Please design the lid of a pool floor cleaner. Datum: the floor under its centre; x across, y along the run, z up, in mm.

- Chassis: meets the lid at z 100; 320 wide, 424 long at the flanks, 398 over the middle 160. The wheels start at x ±168.
- Filters: flat flanges at z 127.5, out to x ±146.5 and y ±169. The pump above may draw only through them, about 3 l/s, and they mustn't lift.
- Pump housing, on top: underside at z 157, 133.4 wide with 13 corner radii; screws from below at (±43, ±131), leaning 6 degrees.
- Hinge feet: z 138, screws at x ±133.5 and ±148.5, y -175.
- Latch bracket: z 110, screws at (±34, 187). Its button is 132 wide at the seam and 90 at z 122.

Hauling by the cord puts 100 N through the housing's screws. Sun, chlorinated water, 20,000 a year.

The lid is large, stands in the sun and is needed 20,000 times a year, so I mould it in ASA with 2.5 mm walls. Everything inside points down, which allows a straight draw.

A channel 10 mm deep takes the pump housing and locates it sideways. Two windows in its floor, each 100 x 66, pass the 3 l/s at only about 0.2 m/s.

To keep the seam out of the suction, a skirt runs round inside, on a line 287 x 322 that lands on the filter flanges. Its edge stops 2.8 above them, which leaves room for a sponge seal. Fins brace the skirt and end 0.4 above the flanges, so the filters can't lift further.

Bosses reach down to the hinge feet and the latch bracket. Each of the housing's screws pulls with 25 N, and small leaning pads seat their heads squarely. Eight vents of about 5 mm in the deck let trapped air out, four outside the skirt and four inside. Four vents astride the skirt would notch it, and the pump would draw a little past the filters: four openings of about 11 mm² would pass some 0.09 l/s at 0.05 bar of suction, 3% of the flow. So the outer vents stand at x ±148, clear of the skirt, and the inner ones at x ±139, each under a light flap of EPDM rubber that air lifts and suction shuts. The flap, 20 x 10 and 0.5 thick, lies on the flat of the deck, and its stem is pulled through a 3 mm hole beside the vent. Trapped air up to 20 deep pushes on it with about 4 mN, and 0.7 mN bends it up by 1.

The model, in CadQuery:

```python
"""Top shell."""

import math
import cadquery as cq

WALL, DRAFT, RIB_DRAFT, LEAST_DRAFT = 2.5, 1, 0.6, 0.55
BOSS_D = 7.5
PILOT_D = 2.8
SEAM, HALF_W, CREASE_X, EDGE_R = 100, 160, 80, 3
BARREL_Y, SHELL_R = 134, (67, 80)  # radii at the waist and at the sides
SHELL_FLANK = ((-0.3, 90), (0.3, 110), (2.8, 120), (4.7, 200))  # how far the flank stands in, at each height
DECK_VENTS = ((148, 116, 5), (139, 116, 5), (139, 105, 3))  # x, y and width: outside the skirt, inside it, and the stem of the inner one's flap
DECK_WINDOW = (50, 52, 118)  # half width, from and to along the run
SKIRT_HALF, SKIRT_R, SKIRT_T, SKIRT_Z, VENT_Z = (143.5, 161), 6, 1.1, 130.3, 172.5
SKIRT_SEAL_GRIP = 3
BAY_TOP = 125
FIN_Y = (-128, -64, 0, 64, 128)
FIN_X = (8, 133, 139)
FIN_GAP = 0.4
HINGE_X = 141
HINGE_Y = -202
HINGE_Z = 91
ARM_FOOT = (27, 47)
ARM_SCREW_X = 7.5
LATCH_LOW, LATCH_HIGH, LATCH_GAP = (66, 97), (45, 122), 0.6  # half width, height
RECESS_X, RECESS_Y = 44, 182
LATCH_PIVOT = (190, 115)
BRACKET_Z, BRACKET_SCREW = 110, (34, 187)
HOUSING_LOW, HOUSING_HIGH = (70, 176, 157), (45, 123.5, 266.5)  # half width, half length, height
HOUSING_R = (13, 15)
HOUSING_SCREW, HOUSING_CLEAR_D = (43, 130.4), 4.4
OUTLET_Y = 130
OUTLET_Z = 215.5
OUTLET_TILT = 6
PLATE_SCREW = (HOUSING_SCREW[0], -61.3, -5.7)  # seat of a housing screw's head, in the tilted frame OUTLET
ENDS = [cq.Location((0, 0, 0), (0, 0, 1), angle) for angle in (0, 180)]
CORNERS = ((-1, -1), (-1, 1), (1, -1), (1, 1))
OUTLET = cq.Location((0, -OUTLET_Y, OUTLET_Z), (1, 0, 0), 90 - OUTLET_TILT)
FAR = 300


def slope(degrees):
    return math.tan(math.radians(degrees))


def post(points, tip, root, d=BOSS_D, draft=RIB_DRAFT):
    """Upright bosses or core pins, d across at the tip."""
    high = root - tip
    cone = cq.Solid.makeCone(d / 2, d / 2 + high * slope(draft), high)
    return cq.Workplane("XY", origin=(0, 0, tip)).pushPoints(points).eachpoint(lambda loc: cone.moved(loc), True)


def pilot(points, mouth, end):
    """The cored holes in which screws form their thread."""
    return post(points, mouth, end, PILOT_D, -LEAST_DRAFT)


def slab(x0, x1, y0, y1, tip, root, draft=0, r=0):
    """A block or rib that has the given plan at its tip and widens toward its root."""
    high = root - tip
    g = high * slope(draft)
    block = cq.Workplane("XZ", origin=(x0, y1, tip)).wedge(
        x1 - x0, high, y1 - y0, -g, -g, x1 - x0 + g, y1 - y0 + g, centered=False
    )
    return block.edges("not #Z").fillet(r) if r else block


def along(points, y0, y1):
    """An (x, z) profile drawn out along Y."""
    return cq.Workplane("XZ", origin=(0, y1, 0)).polyline(points).close().extrude(y1 - y0)


def mirrored(half):
    """A symmetric outline from its right half."""
    return [*half, *[(-p[0], *p[1:]) for p in half[::-1]]]


def hull_section(x, reach, skirt):
    """The body's section at x: a quarter round at each end, a straight between them, and the skirt down to the rim."""
    end, mid = BARREL_Y + reach, reach * math.sqrt(0.5)
    section = (
        cq.Workplane("YZ", origin=(x, 0, SEAM))
        .moveTo(-end, 0)
        .threePointArc((-BARREL_Y - mid, mid), (-BARREL_Y, reach))
        .lineTo(BARREL_Y, reach)
        .threePointArc((BARREL_Y + mid, mid), (end, 0))
    )
    if skirt:
        section = section.lineTo(end, -skirt).lineTo(-end, -skirt)
    return section.close().val()


def hull(inset=0.0):
    """The solid skin of the top shell; with an inset, the room inside it."""
    waist, side = SHELL_R
    outer = side + (side - waist) * 8 / (HALF_W - CREASE_X)
    stations = mirrored([(HALF_W + 8, outer), (CREASE_X, waist)])
    sections = [hull_section(x, r - inset, 2 if inset else 0) for x, r in stations]
    flanks = along(mirrored([(HALF_W - inset - step, z) for step, z in SHELL_FLANK]), -FAR, FAR)
    body = cq.Workplane(obj=cq.Solid.makeLoft(sections, True)).intersect(flanks)
    if inset:
        return body
    return (
        body.faces()
        .filter(lambda f: abs(f.normalAt().x) > 0.95)
        .edges()
        .filter(lambda e: e.Center().z > SEAM + 0.1)
        .fillet(EDGE_R)
    )


def saddle(grow):
    """The channel along the deck in which the pump housing lies."""
    (x0, _, z0), (x1, _, z1) = HOUSING_LOW, HOUSING_HIGH
    k = (x0 - x1) / (z1 - z0)
    widest = x0 - HOUSING_R[0] * (k + math.hypot(1, k) - 1)  # on the round of the housing's lower corner
    half = widest + 0.1 + grow
    channel = along([(half, z0 - grow), (half, FAR), (-half, FAR), (-half, z0 - grow)], -FAR, FAR)
    return channel.faces("<Z").edges("|Y").fillet(HOUSING_R[0] + 0.1 + grow)


def finger_recess(grow):
    shelf = LATCH_HIGH[1] + LATCH_GAP + WALL
    return slab(-RECESS_X - grow, RECESS_X + grow, RECESS_Y - grow, FAR, shelf - grow, HOUSING_LOW[2] - WALL - 0.5, 3, 2 + grow)


def latch_outline(gap):
    return mirrored([(LATCH_LOW[0] + gap / 4, LATCH_LOW[1] - 5 * gap), (LATCH_LOW[0] + gap, SEAM + gap), (LATCH_HIGH[0] + gap, LATCH_HIGH[1] + gap)])


def latch_notch():
    return along(latch_outline(LATCH_GAP), LATCH_PIVOT[0] + 1.5, FAR)


ARM_SCREWS = [(s * (HINGE_X + k * ARM_SCREW_X), HINGE_Y + ARM_FOOT[0]) for s in (-1, 1) for k in (-1, 1)]
ARM_SEAT = HINGE_Z + ARM_FOOT[1]
BRACKET_SCREWS = [(s * BRACKET_SCREW[0], BRACKET_SCREW[1]) for s in (-1, 1)]
HOUSING_SCREWS = [end * OUTLET * cq.Location((s * PLATE_SCREW[0], *PLATE_SCREW[1:])) for end in ENDS for s in (-1, 1)]


def skirt_room(grow, tip, root, draft=0):
    """All that lies within the skirt's middle line, grown."""
    x, y = (half + grow for half in SKIRT_HALF)
    return slab(-x, x, -y, y, tip, root, draft, SKIRT_R + grow)


deck, flange = SEAM + SHELL_R[1], BAY_TOP + WALL

room = (
    hull(WALL)
    .cut(saddle(WALL))
    .cut(finger_recess(WALL))
    .cut(post(ARM_SCREWS, ARM_SEAT, ARM_SEAT + 40))
    .cut(post(BRACKET_SCREWS, BRACKET_Z, LATCH_HIGH[1] + 2))
)

# The skirt seals on the filters' flanges; the seam and the latch lie outside it
skirt = skirt_room(SKIRT_T / 2, SKIRT_Z, deck, LEAST_DRAFT).cut(skirt_room(-SKIRT_T / 2, SKIRT_Z, deck, -LEAST_DRAFT))
room = room.cut(skirt)

fin_top = SKIRT_Z + SKIRT_SEAL_GRIP + 1.5
fin = along(
    mirrored([(FIN_X[2], flange + FIN_GAP), (FIN_X[2] + 0.2, fin_top), (SKIRT_HALF[0], fin_top), (SKIRT_HALF[0], deck)]),
    -FAR,
    FAR,
)
for y in FIN_Y:  # fins that hold the filters down against the suction, and brace the skirt
    spans = [(FIN_X[1], HALF_W), (-HALF_W, -FIN_X[1])]
    if abs(y) != FIN_Y[-2]:
        spans.append((-FIN_X[0], FIN_X[0]))
    for x0, x1 in spans:
        room = room.cut(fin.intersect(slab(x0, x1, y - 0.55, y + 0.55, flange, deck, LEAST_DRAFT)))

shell = hull().cut(saddle(0)).cut(finger_recess(0)).cut(room).cut(latch_notch())

seat = cq.Solid.makeCone(4, 4 + 1.5 * slope(15), 1.5, cq.Vector(0, 0, 0), cq.Vector(0, 1, 0))
for place in HOUSING_SCREWS:
    shell = shell.union(seat.moved(place))

# ways for the water, and the housing's screws
floor = cq.Workplane("XY", origin=(0, 0, HOUSING_LOW[2]))
windows = (
    floor.rarray(1, DECK_WINDOW[1] + DECK_WINDOW[2], 1, 2)
    .rect(2 * DECK_WINDOW[0], DECK_WINDOW[2] - DECK_WINDOW[1])
    .extrude(-2 * WALL)
    .edges("|Z")
    .fillet(8)
)
screw_holes = (
    cq.Workplane("XY", origin=(0, 0, HOUSING_LOW[2]))
    .rarray(2 * HOUSING_SCREW[0], 2 * HOUSING_SCREW[1], 2, 2)
    .circle(HOUSING_CLEAR_D / 2)
    .extrude(-2 * WALL)
)
shell = shell.cut(windows).cut(screw_holes)

# They let the trapped air out on both sides of the skirt. Rubber flaps on the deck shut the inner ones
# against the suction; each has a hole for its stem.
for x, y, d in DECK_VENTS:
    shell = shell.cut(post([(i * x, k * y) for i, k in CORNERS], VENT_Z, deck + 1, d - 0.1, DRAFT))

for x, y in ARM_SCREWS:
    shell = shell.cut(pilot([(x, y)], ARM_SEAT, ARM_SEAT + (24 if abs(x) > HINGE_X else 21.5)))
shell = shell.cut(pilot(BRACKET_SCREWS, BRACKET_Z, LATCH_HIGH[1] + 1))

result = shell
```
